- Stiffens a service opening in a drone's left lower wing skin, and gives its cover something to be screwed to.
- Datum: the opening's centre.
- Skin: 0.5 mm plastic, gently curved. Opening 78 mm along the span by 66 mm fore and aft, corners of 6 mm radius.
- Cover: 77 × 65 mm, with M3 screws on 67 × 52 mm.
- The servo on the cover must pass through: 58 mm fore and aft, and up to 24 mm either side of the centre along the span.
- Ribs leave 118 mm free along the span.
- Load: 83 N fore and aft, about 15 mm below the skin.
- Yearly need: 60. Removed and refitted often.

Half a millimetre of plastic can't hold a thread or keep a hole this size flat. The frame is bonded inside the skin with a 1.1 mm flange that reaches 7 mm past the opening. An upright lip, 1.6 mm thick and rising 6.5 mm from the skin, stiffens the inner edge. The clear hole is 56 × 61 mm, which passes the servo. That leaves ledges of 11 mm under the cover's ends, where the screws are, and 2.5 mm along its sides. Four 9 mm bosses take M3 brass inserts, because the cover comes off often. The load tips the cover with 1.3 N m, about 24 N of pull shared by two screws. PA12 powder printing follows the skin's curve without a tool.

The part in build123d (millimetres):

```python
"""Left servo frame, as it lies in the wing: X runs out along the span from the root, Y aft, Z up.

The opening's centre is near (1112, 153, -15), and the opening is turned 4 degrees to follow the aileron's hinge line.
"""

import math
from bisect import bisect
from functools import cache
from itertools import accumulate
from build123d import *

GLUE = 0.15  # bond line
HULL = [
    (-960, 49, 4, 0, -6, 3.6, 3.6, 0.3, 0.03), (-900, 74, 23, 0, -44, 3.6, 3.6, 0.3, 0.03),
    (-815, 100, 50, 0, -84, 3.3, 3.6, 0.3, 0.03), (-680, 130, 94, 0, -120, 2.9, 4, 0.24, 0.03),
    (-530, 152, 125, 0, -140, 2.7, 4.5, 0.2, 0.03), (-380, 165, 139, 0, -149, 2.7, 4.5, 0.2, 0.03),
    (-200, 174, 142, 0, -155, 2.7, 4.5, 0.2, 0.03), (0, 178, 140, 0, -160, 2.8, 4.5, 0.2, 0.03),
    (120, 177, 139, 0, -164, 2.9, 4.5, 0.2, 0.03), (260, 172, 133, -14, -168, 3, 4.5, 0.2, 0.03),
    (400, 162, 116, -31, -172, 3, 4.3, 0.2, 0.03), (600, 138, 70, -54, -172, 3, 3.8, 0.18, 0.03),
    (800, 101, 6, -78, -167, 2.7, 2.9, 0.1, 0.02), (920, 68, -27, -95, -163, 2, 2, 0, 0),
    (960, 64, -31, -95, -159, 2, 2, 0, 0), (1120, 61, -34, -95, -156, 2, 2, 0, 0),
]
HULL_STEP = 40
FAIRING_WALL = 1.1
PANEL = 1678
ROOT_CHORD, TIP_CHORD, ROOT_LE, TIP_LE = 340, 270, 23, -27
THICKNESS = 0.14
CAMBER = 0.014
WING_SKIN = 0.5
FLAP = 60
FLAP_HALF = 9
EDGE_HALF = 1
LAND = 14
SERVO_S = 1120
SERVO_AHEAD = 60
SERVO_OPENING, COVER_PROUD = (-3, -10, 78, 66), 0.4  # its middle from the servo's shaft, length, width
SERVO_LEDGE, SERVO_LIP = (2.5, 8.5), (1.6, 6.5)  # the ledge all round the opening, and how much more at its ends; width and height of the lip


def sin(angle):
    return math.sin(math.radians(angle))


def cos(angle):
    return math.cos(math.radians(angle))


def rod(a, b, d):
    a, b = Vector(a), Vector(b)
    return Solid.make_cylinder(d / 2, (b - a).length, Plane(a, z_dir=b - a))


def outline(points, radius=0):
    """A flat face on XY through points, its corners rounded."""
    with BuildSketch() as sketch:
        with BuildLine():
            Polyline(*points, close=True)
        make_face()
        if radius:
            fillet(sketch.vertices(), radius)
    return sketch.face()


def both_sides(points):
    return [*points, *((-x, y) for x, y in reversed(points))]


def corners(length, width):
    return [(i * length / 2, j * width / 2) for i in (1, -1) for j in (1, -1)]


def between(rows, x):
    """The row at x, on curves that pass through the given rows and never overshoot them."""
    rates = [[(v - u) / (b[0] - a[0]) for u, v in zip(a, b)] for a, b in zip(rows, rows[1:])]
    slopes = [rates[0], *([2 * p * q / (p + q) if p * q > 0 else 0 for p, q in zip(a, b)] for a, b in zip(rates, rates[1:])), rates[-1]]
    k = min(max(bisect([r[0] for r in rows], x) - 1, 0), len(rows) - 2)
    h = rows[k + 1][0] - rows[k][0]
    t = (x - rows[k][0]) / h
    return [(1 + 2 * t) * (1 - t) ** 2 * a + t * (1 - t) ** 2 * h * p + t * t * (3 - 2 * t) * b + t * t * (t - 1) * h * q
            for a, b, p, q in zip(rows[k], rows[k + 1], slopes[k], slopes[k + 1])]


def evenly(fine, count):
    """Points at even steps along a finely divided curve."""
    run = [0, *accumulate((b - a).length for a, b in zip(fine, fine[1:]))]
    spots = [(bisect(run, s := run[-1] * k / count) - 1, s) for k in range(1, count)]
    return [fine[0], *(fine[i] + (fine[i + 1] - fine[i]) * ((s - run[i]) / (run[i + 1] - run[i])) for i, s in spots), fine[-1]]


def quadrant(power, steps=120):
    """A quarter of a full ellipse, from (1, 0) to (0, 1)."""
    return [(abs(cos(90 * k / steps)) ** (2 / power) * (k < steps), sin(90 * k / steps) ** (2 / power)) for k in range(steps + 1)]


def curve(points, start=None, end=None):
    ends = [Vector(start).normalized() * (points[1] - points[0]).length, Vector(end).normalized() * (points[-1] - points[-2]).length] if start else None
    return Edge.make_spline(points, ends, parameters=list(range(len(points))), scale=False)


def inset(points, beyond, ways, square_to, wall):
    """Points of a section, moved inward in their plane so far that the wall is even. beyond: the same points a step further on."""
    out = []
    for p, q, way in zip(points, beyond, ways):
        flat = way.cross(square_to).normalized()
        out.append(p + flat * (wall / abs(flat.dot(way.cross(q - p).normalized()))))
    return out


def spot(at, x=0, y=0, z=0):
    return [round(v, 3) for v in (at * Pos(x, y, z)).position]


def hull_quarter(y, up):
    """Points from the chine to the centre line, and the curve's direction at both ends."""
    _, half, top, chine, bottom, n_up, n_low, lean, keel = between(HULL, y)
    high, power, sign = (top - chine, n_up, 1) if up else (chine - bottom, n_low, -1)
    if up:
        lean, keel = min(lean, 0.1), keel * min(max((y - 380) / 120, 0), 1)
    fine = [Vector(x := (half - lean * high * s) * c, y, chine + sign * (high - keel * x) * s) for c, s in quadrant(power)]
    return evenly(fine, 8), Vector(-lean, 0, sign), Vector(-1, 0, sign * keel)


@cache
def hull(wall=0.0):
    """The whole body; with wall, what lies that far inside its skin."""
    wires = []
    for y in range(HULL[0][0], HULL[-1][0] + 1, HULL_STEP):
        arcs = []
        for up in (True, False):
            points, start, end = hull_quarter(y, up)
            sign = 1 if up else -1
            ways = [Vector(0, 0, 1), *((b - a) * sign for a, b in zip(points, points[2:])), Vector(-sign, 0, 0)]
            points = inset(points, hull_quarter(y + 1, up)[0], ways, Vector(0, 1, 0), wall)
            if not up:
                points[0] = arcs[0].position_at(0)
            arcs.append(curve(points, start, end))
        wires.append(Wire(arcs + [a.mirror(Plane.YZ) for a in arcs]))
    return Solid.make_loft(wires)


@cache
def on_skin(start, along, shape=hull):
    """The place where a line from inside meets the skin, Z pointing out and X downhill."""
    hits = [h for face in shape().faces() for h in face.find_intersection_points(Axis(start, along))]
    point, normal = max(hits, key=lambda h: h[0].dot(Vector(along)))
    normal = normal if normal.dot(Vector(along)) > 0 else -normal
    return Plane(point, x_dir=normal * normal.Z - Vector(0, 0, 1), z_dir=normal).location


def foil(chord, v):
    """The wing section's upper and lower height, v behind the leading edge. It ends in a straight wedge."""
    wedge = lambda v: EDGE_HALF + (chord - v) * (FLAP_HALF - EDGE_HALF) / FLAP
    naca = lambda u: 5 * THICKNESS * chord * (0.2969 * u ** 0.5 - 0.126 * u - 0.3516 * u ** 2 + 0.2843 * u ** 3 - 0.1015 * u ** 4)
    curved = chord - FLAP - LAND
    if v >= curved:
        return wedge(v), -wedge(v)
    u = v / curved
    half = naca(v / chord) + (wedge(curved) - naca(curved / chord)) * u
    camber = CAMBER * chord * 6.75 * u * (1 - u) ** 2
    return camber + half, camber - half


def foil_points(chord, length, count=11):
    """(v, z) from the upper side at length, round the nose, to the lower side at length."""
    steps = [length * (k / count) ** 2 for k in range(count + 1)]
    return [(v, foil(chord, v)[0]) for v in steps[::-1]] + [(v, foil(chord, v)[1]) for v in steps[1:]]


def window(points, radius=8):
    return outline(both_sides(points), radius)


def chord_at(s):
    """Leading edge and chord."""
    return ROOT_LE + (TIP_LE - ROOT_LE) * s / PANEL, ROOT_CHORD + (TIP_CHORD - ROOT_CHORD) * s / PANEL


def hinge_y(s):
    return sum(chord_at(s)) - FLAP


HINGE_SWEEP = math.degrees(math.atan2(hinge_y(0) - hinge_y(PANEL), PANEL))
WEB_DRAFT = 0.25
WEB_R = 0.8


def hinge_place(s):
    """X runs along the hinge line, in the chord's plane."""
    return Pos(s, hinge_y(s), 0) * Rot(0, 0, -HINGE_SWEEP)


def wing_section(s, wall=0.0):
    """The closed box from the leading edge to the rear web."""
    nose, chord = chord_at(s)
    points = [Vector(s, nose + v, z) for v, z in foil_points(chord, chord - FLAP - LAND, 12)]
    slope = (FLAP_HALF - EDGE_HALF) / FLAP
    ways = [Vector(0, -1, slope), *(b - a for a, b in zip(points, points[2:])), Vector(0, 1, slope)]
    points = inset(points, [p + Vector(1, 0, 0) for p in points], ways, Vector(-1, 0, 0), wall)
    web = hinge_y(s) - wall
    top = Vector(s, web - WEB_DRAFT, points[0].Z - (web - WEB_DRAFT - points[0].Y) * slope)
    rear = [points[-1], Vector(s, top.Y, -top.Z), Vector(s, web, 0), top, points[0]]
    return Wire([curve(points, ways[0], ways[-1]), *(Edge.make_line(a, b) for a, b in zip(rear, rear[1:]))])


@cache
def wing_box(wall=0.0):
    shape = Solid.make_loft([wing_section(s, wall) for s in (-20, PANEL + 20)], True)
    return shape if wall else shape.fillet(WEB_R, [e for e in shape.edges() if e.length > PANEL and 1 < abs(e.center().Z) < FLAP_HALF + 0.1])


SERVO_BAY = hinge_place(SERVO_S) * Pos(0, -SERVO_AHEAD, 0)


def servo_opening(play=0.0, narrower=0.0):
    x, y, length, width = SERVO_OPENING
    return SERVO_BAY * Pos(x, y) * window([(length / 2 + play - narrower, s * (width / 2 + play)) for s in (-1, 1)], 2 if narrower else 6)


def cover_face():
    return wing_box(-COVER_PROUD)


def servo_cover_screws():
    x, y, length, width = SERVO_OPENING
    return [on_skin(tuple(spot(SERVO_BAY, x + dx, y + dy)), (0, 0, -1), cover_face) for dx, dy in corners(length - 11, width - 14)]


@cache
def make_servo_frame():
    """It is bonded in the lower skin, and holds the cover's inserts."""
    with BuildPart() as part:
        extrude(servo_opening(7), 50, (0, 0, -1))
        add(wing_box(WING_SKIN + GLUE + FAIRING_WALL), mode=Mode.SUBTRACT)
        extrude(servo_opening(SERVO_LIP[0] - SERVO_LEDGE[0], SERVO_LEDGE[1]), 50, (0, 0, -1))
        add(wing_box(WING_SKIN + SERVO_LIP[1]), mode=Mode.SUBTRACT)
        extrude(servo_opening(-SERVO_LEDGE[0], SERVO_LEDGE[1]), 50, (0, 0, -1), mode=Mode.SUBTRACT)
        add([rod(spot(at, z=1), spot(at, z=-7), 9) for at in servo_cover_screws()])
        add(wing_box(WING_SKIN + GLUE), mode=Mode.INTERSECT)
        add([rod(spot(at, z=1), spot(at, z=-8), 4) for at in servo_cover_screws()], mode=Mode.SUBTRACT)
    return part.part


result = make_servo_frame()
```
